The inner arm of a small assembly robot joins two reducers whose vertical axes are 225 mm apart; 4,000 a year are needed for dry halls. With heights from the base's top, the shoulder reducer stands on a flange, 109 mm across up to 8.4 mm and 77 mm across up to 12.9 mm, and its 90 mm body rises from 19 to its output face at 40.4 mm, and the elbow reducer's 80 mm body reaches from 47.3 down to its output face at 27.4 mm; each output has twelve M3 threads, in four groups at 30, 45 and 60° of every quarter, on 84 and 74 mm circles, and inside them a 1 mm O-ring of 74 and 64 mm bore in its face, and its grease must stay in. The arm carries 56 N m about the shoulder, 34 N m about the elbow and about 60 N m of tilt, and needs end stops just past ±132° against two 13 mm heads, 8 mm high, 70 mm from the shoulder and 34° either side of straight back, and past ±141° against the outer arm's lug, 12 mm wide, which reaches 57 mm from the elbow's axis toward the tool, with its underside at 49.4 mm and the outer arm itself at 56.4 mm.

Two bored seats in a long hollow body, 4,000 times a year, make this a die casting in A380, milled from above and below and painted. The arm is 38 mm thick, so both reducers sink into it. Its underside lies 9.5 mm above the base, 1.5 mm over the stop heads and 1.1 mm over the shoulder's flange.

Between the two seats the top is a closed 6 mm deck with side walls of about 6.7 mm. Below it, a long rib and two cross ribs leave six drafted pockets. Closed floors behind both reducers hold the grease, and the reducers' O-rings seal on the milled seats, inside the screw holes. Each output is held by screws whose heads are sunk 3.6 mm into a 7.1 mm web; at 56 N m a shoulder screw's share is 56/0.042/12 = 111 N, taken by friction.

An M8 thread 70 mm from the shoulder takes a stop screw, whose 13 mm head meets the base's at about 135°. The 5 mm cross rib leads that blow into both side walls. Two 12 mm bosses on top, 8 mm high, catch the lug at about 147° and pass 0.9 mm under the outer arm.

The part in build123d (millimetres):

```python
"""Inner arm. J1 is the shoulder, with its axis at the origin, and J2 the elbow, on -x. z = 0 is the arm's underside, 9.5 mm above the base's top.
ARM_Z, RING_Z and FRAME_Z are heights above the base's foot; the frame is the outer arm's casting."""

import math
from functools import cache
from typing import NamedTuple
from build123d import *

UP = (0, 0, 1)
DOWN = (0, 0, -1)
ON_END = (Align.CENTER, Align.CENTER, Align.MIN)
CUT = Mode.SUBTRACT
PITCH = {3: 0.5, 4: 0.7, 8: 1.25}  # ISO coarse threads
M3_SINK = 6.2
REAM_STOCK = 0.2
LEAD_IN = 0.5
EDGE_BREAK = 0.3  # at the mouths of holes that a hand meets
STOCK = 0.6  # left on the die castings for machining
CORE_DRAFT, CORE_R = 2, 1


class Holes(NamedTuple):
    """A set of like holes. kind: drill (through), blind, ream, dowel (reamed, blind), tap (blind, depth is the thread's) or tap through. sink: a counterbore's diameter and depth. edge: the chamfer at the mouth."""
    name: str
    at: list
    d: float
    depth: float
    way: tuple = DOWN
    kind: str = "drill"
    sink: tuple = (0, 0)
    edge: float = 0


def tan(degrees):
    return math.tan(math.radians(degrees))


def polar(r, degrees):
    return r * math.cos(math.radians(degrees)), r * math.sin(math.radians(degrees))


def bolt_circle(pcd, count, start=0):
    return [polar(pcd / 2, start + 360 * k / count) for k in range(count)]


def both(*points):
    """The points and their mirror images in the robot's middle plane."""
    return [(x, side * y) for x, y in points for side in (1, -1)]


def closed(half):
    """A whole outline from its half on +y."""
    return [*half, *[(x, -y) for x, y in half[::-1] if y]]


def level(points, z, shift=(0, 0)):
    return [(x + shift[0], y + shift[1], z) for x, y in points]


LINK_1 = 225
ARM_Z, ARM_H, FRAME_Z = 173.1, 38, 220
STOP_R = 70  # the J1 stop screws' distance from the axis


class Motor(NamedTuple):
    side: float
    flange: float
    length: float
    encoder: float
    pilot: float
    pilot_h: float
    shaft: float
    shaft_l: float
    flat: float  # from the axis
    pcd: float
    screws: int


class Reducer(NamedTuple):
    """Hat-type strain wave unit on its own crossed roller bearing."""
    teeth_d: float
    spline_d: float
    spline_h: float
    spline_pcd: float
    spline_screws: int
    d: float
    h: float
    pcd: float
    motor: Motor
    motor_gap: float  # from the motor's face to the circular spline's


MOTOR_200 = Motor(60, 7, 80, 26, 50, 3, 14, 30, 6, 70, 4)
MOTOR_100 = Motor(40, 5, 62, 22, 30, 2.5, 8, 25, 3.5, 46, 2)
REDUCER_20 = Reducer(50.8, 70, 7.5, 62, 16, 90, 29.5, 84, MOTOR_200, 20)
REDUCER_17 = Reducer(43.2, 60, 6.5, 54, 12, 80, 27, 74, MOTOR_100, 17)
OUTPUT_ANGLES = [quarter + a for quarter in (0, 90, 180, 270) for a in (30, 45, 60)]


def output_points(r):
    return [polar(r.pcd / 2, a) for a in OUTPUT_ANGLES]


RING_Z = 163
J1_SPLINE_Z = 11.5
ARM_R1, ARM_R2, ARM_HALF_1, ARM_HALF_2, ARM_BLEND, ARM_EDGE, ARM_DRAFT = 50, 45, 43.5, 40.5, 40, 2.5, 1.2
ARM_WALL, ARM_DECK, ARM_RIB, ARM_CROSS_X, ARM_SEAT_WALL = 5, 6, 3.5, -125, 3.3
STOP_BOSS_D, STOP_RIB = 15, 5  # the rib leads a blow on the J1 stop into both side walls
ARM_POCKETS = [(0, 48), (-38, 39.6), (-62, 36), (-170, 34.5), (-190, 36.8), (-LINK_1, 44)]
J1_POCKET_Z = RING_Z + J1_SPLINE_Z + REDUCER_20.h - ARM_Z
J2_SPLINE_Z = -2  # on the frame
J2_POCKET_Z = FRAME_Z + J2_SPLINE_Z - REDUCER_17.h - ARM_Z
J2_RECESS_D, J2_RECESS_Z = REDUCER_17.d + 3, J2_POCKET_Z - (ARM_H - J1_POCKET_Z)  # under the elbow; the counterbores and their chamfers lie on its flat
ELBOW = (-LINK_1, 0)
J2_STOPS, J2_STOP_D, J2_STOP_H = both((-178, 16)), 12, 8
ARM_J1_HOLES = Holes("J1 REDUCER SCREWS", level(output_points(REDUCER_20), ARM_H), 3.4, ARM_H - J1_POCKET_Z, DOWN, sink=(M3_SINK, 3.6), edge=EDGE_BREAK)
ARM_J2_HOLES = Holes("J2 REDUCER SCREWS", level(output_points(REDUCER_17), J2_RECESS_Z, ELBOW), 3.4, J2_POCKET_Z - J2_RECESS_Z, UP, sink=(M3_SINK, 3.6), edge=EDGE_BREAK)
ARM_JIG_HOLES = Holes("JIG HOLES", level(bolt_circle(REDUCER_20.pcd, 4), ARM_H), M3_SINK, 5, DOWN, "blind", edge=EDGE_BREAK)
ARM_ZERO_HOLE = Holes("ZEROING PIN HOLES", level([(-50, 0), (-187, -32)], ARM_H), 4.5, 5, DOWN, "blind", edge=EDGE_BREAK)
ARM_STOP_TAP = Holes("J1 STOP SCREW", [(-STOP_R, 0, 0)], 8, 14.5, UP, "tap")


def cones(d0, z0, d1, z1, points=((0, 0),), mode=Mode.ADD):
    with Locations(*level(points, z0)):
        Cone(d0 / 2, d1 / 2, z1 - z0, align=ON_END, mode=mode)


def bosses(d, foot, tip, points=((0, 0),), draft=CORE_DRAFT, mode=Mode.ADD):
    """Drafted bosses, or the holes of core pins, d across at their tip."""
    low, high = sorted([(foot, d + 2 * abs(tip - foot) * tan(draft)), (tip, d)])
    cones(low[1], low[0], high[1], high[0], points, mode)


def cored(shape, way):
    """Takes out a core, whose end toward way is rounded."""
    add(shape.fillet(CORE_R, shape.faces().sort_by(Axis((0, 0, 0), way))[-1].edges()), mode=CUT)


def core_pin(d, foot, tip, at=(0, 0), draft=CORE_DRAFT):
    way = UP if tip > foot else DOWN
    cored(Solid.make_cone(d / 2 + abs(tip - foot) * tan(draft), d / 2, abs(tip - foot), Plane((*at, foot), z_dir=way)), way)


def seat(d, mouth, floor, at=(0, 0), mode=CUT, lead_in=LEAD_IN):
    """A machined bore with a lead-in at its mouth."""
    r, lead = d / 2, math.copysign(lead_in, floor - mouth)
    turned((0, mouth), (r + lead_in, mouth), (r, mouth + lead), (r, floor), (0, floor), at=at, mode=mode)


def turned(*profile, at=(0, 0), mode=Mode.ADD):
    """Revolves a profile of (radius, z) about an upright axis."""
    revolve(Face(Wire.make_polygon([(at[0] + r, at[1], z) for r, z in profile])), Axis((*at, 0), UP), mode=mode)


def tap_drill(holes):
    """Diameter and depth of the hole under a blind thread."""
    return holes.d - PITCH[holes.d], holes.depth + 3 * PITCH[holes.d]


def mouth_d(holes):
    """Across the chamfer at a hole's mouth."""
    return max(holes.d, holes.sink[0]) + 2 * holes.edge


def drill(*sets):
    sinks = [(holes, *holes.sink) for holes in sets if holes.sink[0]] + [(holes, *tap_drill(holes)) for holes in sets if holes.kind == "tap"]
    sinks += [(holes, round(holes.d - REAM_STOCK, 1), holes.depth + 1) for holes in sets if holes.kind == "dowel"]
    for steps in ([(holes, holes.d, holes.depth) for holes in sets], sinks):
        if steps:
            add([Solid.make_cylinder(d / 2, depth, Plane(p, z_dir=holes.way)) for holes, d, depth in steps for p in holes.at], mode=CUT)
    chamfers = [Solid.make_cone(mouth_d(holes) / 2, 0, mouth_d(holes) / 2, Plane(p, z_dir=holes.way)) for holes in sets if holes.edge for p in holes.at]
    if chamfers:
        add(chamfers, mode=CUT)


def lofted(faces, ruled=True):
    return Solid.make_loft([face.outer_wire() for face in faces], ruled)


def round_holes(*sets):
    for d, points in sets:
        with Locations(*points):
            Circle(d / 2, mode=CUT)


def arm_outline(z):
    less = z * tan(ARM_DRAFT)
    with BuildSketch(Plane.XY.offset(z)) as outline:
        Circle(ARM_R1 - less)
        with Locations(ELBOW):
            Circle(ARM_R2 - less)
        Polygon(*closed([(0, ARM_HALF_1 - less), (-LINK_1, ARM_HALF_2 - less)]), align=None)
        fillet(outline.vertices().filter_by(lambda v: abs(v.Y) > 1), ARM_BLEND + less)
    return outline.sketch.face()


def arm_pockets(z):
    """Six pockets between the side walls, a long rib and two cross ribs."""
    more = z * tan(1.5)
    with BuildSketch(Plane.XY.offset(z)) as pockets:
        Polygon(*closed([(x, y - more) for x, y in ARM_POCKETS]), align=None)
        round_holes((REDUCER_20.d + 2 * (ARM_SEAT_WALL + more), [(0, 0)]), (REDUCER_17.d + 2 * (ARM_SEAT_WALL + 0.7 + more), [ELBOW]), (STOP_BOSS_D + 2 * more, [(-STOP_R, 0)]))
        with Locations((ARM_CROSS_X, 0)):
            Rectangle(3 * LINK_1, ARM_RIB + 2 * more, mode=CUT)
            Rectangle(ARM_RIB + 2 * more, LINK_1, mode=CUT)
        with Locations((-STOP_R, 0)):
            Rectangle(STOP_RIB + 2 * more, LINK_1, mode=CUT)
        fillet(pockets.vertices(), 1.5)
    return sorted(pockets.sketch.faces(), key=lambda f: (f.center().Y > 0, f.center().X))


@cache
def arm_casting():
    with BuildPart() as arm:
        add(lofted([arm_outline(0), arm_outline(ARM_H)]))
        fillet(arm.edges().group_by(Axis.Z)[-1], ARM_EDGE)
        bosses(J2_STOP_D, ARM_H - 1, ARM_H + J2_STOP_H, J2_STOPS)
        fillet(arm.edges().group_by(Axis.Z)[-1], 1)
        for mouth, roof in zip(arm_pockets(0), arm_pockets(ARM_H - ARM_DECK)):
            cored(lofted([mouth, roof]), UP)
        core_pin(REDUCER_20.d - 2.4, 0, J1_POCKET_Z - STOCK, draft=1.5)
        core_pin(REDUCER_20.spline_d - 4, J1_POCKET_Z - 1, ARM_H - ARM_DECK + 1, draft=15)
        core_pin(REDUCER_17.d - 2, ARM_H, J2_POCKET_Z + STOCK, ELBOW, 1.5)
        core_pin(REDUCER_17.spline_d - 4, J2_POCKET_Z + 1, J2_RECESS_Z + ARM_WALL, ELBOW, 15)
        core_pin(J2_RECESS_D, 0, J2_RECESS_Z, ELBOW, 3)
        bosses(4.6, 0, ARM_H - 8, [(-STOP_R, 0)], 1.5, CUT)
        bosses(4, ARM_H - ARM_DECK - 0.1, ARM_H + J2_STOP_H - 5, J2_STOPS, 4, CUT)
    return arm.part


with BuildPart() as arm:
    add(arm_casting())
    seat(REDUCER_20.d, 0, J1_POCKET_Z)
    seat(REDUCER_17.d, ARM_H, J2_POCKET_Z, ELBOW)
    drill(ARM_J1_HOLES, ARM_J2_HOLES, ARM_JIG_HOLES, ARM_ZERO_HOLE, ARM_STOP_TAP)

result = arm.part
```
